Four cables run to a motor on a swinging arm. They must be gripped once on the arm and once on the frame, so that the bow between them flexes and the plugs feel nothing.

Distances are from the arm's inner face: phases, 10 mm diameter, at 114; brake, 5 mm, at 154; encoder, 6 mm, at 179; safety encoder, 6 mm, at 195. All four axes lie in one plane, 20 mm off a flat steel support. On the arm that support is a bar 24 mm wide and 8 mm thick, ending at 221; on the frame it is a box beam's flank with a 4 mm wall and about 34 mm of flat height. Both can be tapped where you wish. Cables are changed in service. Oil mist, constant small movement. There are two gripping points per motor and two motors per vehicle, 40 vehicles a year.

Cables with plugs on cannot be threaded through a block, so it has to split through their axes. I make both halves the same part, turned over: two a clamp, eight a vehicle.

Acetal resists oil and is smooth against the sheaths. But seats that ended in sharp edges would wear the sheaths where the bow flexes, so both ends of each seat are rounded to 1 mm. The half is milled from 20 mm sheet, seats and their rounded ends included, then drilled; a laser's cut would taper too much over 20 mm for the seats, and at 320 a year a mould would not pay.

Each half is 20 mm high, which puts the cables in their plane off the support, and 20 mm deep, which fits both the 24 mm bar and the beam's flat. Each seat is 0.4 mm smaller than its cable, so the grip comes from a slight squeeze and the halves still close.

Two 5.5 mm holes for M5 screws stand 17 mm outside the outermost cables, at 97 and 212 mm. With 9 mm beyond them the block is 133 mm long and ends flush with the bar.

CAD program (build123d, mm):

```python
"""Cable clamp."""

from functools import cache
from build123d import *

ARM_T = 15
MOTOR_LEADS = {"safety": 6, "encoder": 6, "brake": 5, "phases": 10}  # the diameters of a drive motor's cables
CLAMP_T = 20
CLAMP_SQUEEZE = 0.4
CLAMP_SCREW_OUT = 17
CLAMP_END = 9
CLAMP_ROUND = 1  # at both ends of each seat, where the cables flex
CLEAR = {3: 3.4, 4: 4.5, 5: 5.5, 6: 6.6, 8: 9, 10: 11, 12: 13.5}  # ISO 273 clearance holes


def holes(d, points, on=Plane.XY, depth=None):
    with Locations(on), Locations(*points):
        Hole(d / 2, depth)


def block(x0, x1, y0, y1, z0, z1, mode=Mode.ADD):
    with Locations(((x0 + x1) / 2, (y0 + y1) / 2, (z0 + z1) / 2)):
        Box(abs(x1 - x0), abs(y1 - y0), abs(z1 - z0), mode=mode)


MOTOR_Z = [-ARM_T - d for d in (0, 10, 130, 170, 205)]  # flange face, flange back, stator housing, brake, encoder
MOTOR_PLUG_ZS = {"phases": MOTOR_Z[2] + 16, "brake": MOTOR_Z[3] + 16, "encoder": MOTOR_Z[3] - 9, "safety": MOTOR_Z[3] - 25}
CLAMP_SCREWS = [MOTOR_PLUG_ZS["safety"] - CLAMP_SCREW_OUT, MOTOR_PLUG_ZS["phases"] + CLAMP_SCREW_OUT]


@cache
def make_cable_clamp():
    """One half of the block that grips a motor's four cables; x runs outboard along the wheel's axle, x = 0 is the arm's outer face, 15 mm outboard of its inner face, and the halves meet at y = 0."""
    with BuildPart() as p:
        block(CLAMP_SCREWS[0] - CLAMP_END, CLAMP_SCREWS[1] + CLAMP_END, -CLAMP_T, 0, -CLAMP_T / 2, CLAMP_T / 2)
        for lead, d in MOTOR_LEADS.items():
            holes(d - CLAMP_SQUEEZE, [(MOTOR_PLUG_ZS[lead], 0)])
        fillet(p.edges().filter_by(GeomType.CIRCLE), CLAMP_ROUND)  # before the screws' holes, while the seats' ends are the only arcs
        holes(CLEAR[5], [(x, 0) for x in CLAMP_SCREWS], Plane.XZ)
    return p.part


result = make_cable_clamp()
```
